We need the inner front wall of a fan-cooled rack box. It closes the case and holds a control board and the visible front panel. Datum: x right of centre seen from the front, z from the case's underside; the wall's front face is depth 0.

The case inside is 204.6 mm wide, from z 1.2 to 125.8. M3 screws enter through floor and roof at x ±56.5, 8 mm deep. The front panel lies on the front face, with M3 studs at (±93,20) and (±93,107), and air slots over x ±84.5, z 17 to 69. The board's front face is 14 mm back, with M3 screws at x -80, 24, 80 and z 78, 116. Its display, keys and lamps come forward through x -71 to 69, z 84 to 109.5. Keys are pressed with 3.4 N. Rails carry the box. Yearly need: 1,000.

The wall has to be fixed from above and below, so it is a channel: a face 202 mm wide and 124.6 mm tall, with 15 mm flanges against floor and roof. That leaves 1.3 mm beside each case wall for sliding in. It is punched and bent from 1.2 mm DC01 steel and nickel-plated, which earths it through its screws.

Each flange has two tapped collars, giving M3 screws 2.3 mm of thread where a nut could not be reached once the case is shut.

Two windows replace many matched holes. One of 172 x 54 mm clears all the air slots by at least 1 mm. One of 150 x 28 mm passes display, keys and lamps. The 13 mm strip left between them ties the face together and carries the lower three board standoffs, pressed into 4.2 mm holes. The panel's studs pass through 3.4 mm holes.

The part in build123d (millimetres):

```python
"""Front frame. x is as in the brief; y is the brief's height z, from the case's underside; the front face is on z = 0 and depth runs to -z."""

from build123d import *

H = 127
T, R = 1.2, 1.2  # sheet, inside bend radius
END_W, FLANGE = 202, 15  # width of the face, depth of the flanges
COLLAR_H = {2: 0, 3: 1.1, 4: 1.3}
CLEAR = {2: 2.4, 3: 3.4, 4: 4.5}
FRONT_SCREWS = [(8, -56.5), (8, 56.5)]
STANDOFF_D = 4.2
PANEL_T = 3
PANEL_STUDS = [(x, y) for x in (-93, 93) for y in (20, 107)]
AIR_WINDOW = ((0, 43), (172, 54))
KEYPAD = (0, 97)
KEYPAD_HOLES = [(x, KEYPAD[1] + y) for x in (-80, 24, 80) for y in (-19, 19)]
KEYPAD_WINDOW = (150, 28)
UP = (Align.CENTER, Align.CENTER, Align.MIN)
FRONT_COLLARS = [(-y, x) for x, y in FRONT_SCREWS]


def folded(line, start, end, plane=Plane.YZ):
    """Sheet bent along a mid-thickness line, from start to end across the plane."""
    with BuildPart() as sheet:
        with BuildSketch(plane.offset(start)):
            with BuildLine():
                FilletPolyline(line, radius=R + T / 2)
            trace(line_width=T)
        extrude(amount=end - start, dir=plane.z_dir)
    return sheet.part


def collars(d, places):
    """Tapped collars that rise along z from each place on the sheet."""
    with Locations(*places):
        if COLLAR_H[d]:
            Cylinder((d + T) / 2, COLLAR_H[d], align=UP)
        Cylinder(d / 2, 3 * T, mode=Mode.SUBTRACT)


def holes(d, places, depth=PANEL_T):
    with Locations(*places):
        Hole(d / 2, depth)


def window(centre, size):
    with Locations(centre):
        Box(*size, 2 * PANEL_T, mode=Mode.SUBTRACT)


def end_channel(top, bottom):
    """An end of the case, face on z = 0; top and bottom: (across, depth) of the collars in its flanges."""
    low, high = T + T / 2, H - T - T / 2
    with BuildPart() as channel:
        add(folded([(low, -FLANGE), (low, -T / 2), (high, -T / 2), (high, -FLANGE)], -END_W / 2, END_W / 2))
        collars(3, [Pos(x, H - 2 * T, -deep) * Rot(X=90) for x, deep in top] + [Pos(x, 2 * T, -deep) * Rot(X=-90) for x, deep in bottom])
    return channel.part


with BuildPart() as frame:
    add(end_channel(FRONT_COLLARS, FRONT_COLLARS))
    window(*AIR_WINDOW)
    window(KEYPAD, KEYPAD_WINDOW)
    holes(STANDOFF_D, KEYPAD_HOLES)
    holes(CLEAR[3], PANEL_STUDS)

result = frame.part
```
